A slender water lance of 8 mm diameter runs inside a support sleeve with a 17.6 mm bore and leaves it at the front. There it must be held on the sleeve's axis; a side knock at the nozzle presses on this point with about 27 N. A 14 mm wide nozzle holder is welded to the lance's front end and a larger fitting to its rear. The welded lance is passivated in acid before the sleeve is slid over it from the front, and adhesive then fixes everything. Sixty are needed a year, for outdoor use with water.

The fittings at both ends of the lance are wider than its 8 mm, so a closed ring has to be threaded on before the last weld. It then goes through the acid with the lance. That rules out aluminium and leads to 316 stainless.

The ring is turned complete in one chucking and parted off. Its bore is 8.2 mm, so it slides along the lance, and its outside is 17.35 mm, about 0.125 mm per side under the sleeve's bore. Both gaps fill with adhesive.

A length of 12 mm gives the lance one and a half diameters of support. The 27 N spreads over 8 × 12 mm, about 0.3 MPa, so strength decides nothing here. A 1 mm chamfer on one outer edge leads the sleeve on, and the bore has a small lead-in at the same end.

The model, in CadQuery:

```python
"""Lance guide. Threaded on the lance before the last weld; the sleeve slides over it afterwards."""

import cadquery as cq

LEAD_IN = 0.5
UNION_D = 17.35
GUIDE_L = 12
GUIDE_BORE = 8.2

r, bore = UNION_D / 2, GUIDE_BORE / 2

result = (
    cq.Workplane("XZ")
    .polyline([
        (bore, 0),
        (r, 0),
        (r, GUIDE_L - 1),
        (r - 1, GUIDE_L),
        (bore + LEAD_IN, GUIDE_L),
        (bore, GUIDE_L - LEAD_IN),
    ])
    .close()
    .revolve(360, (0, 0, 0), (0, 1, 0))
)
```
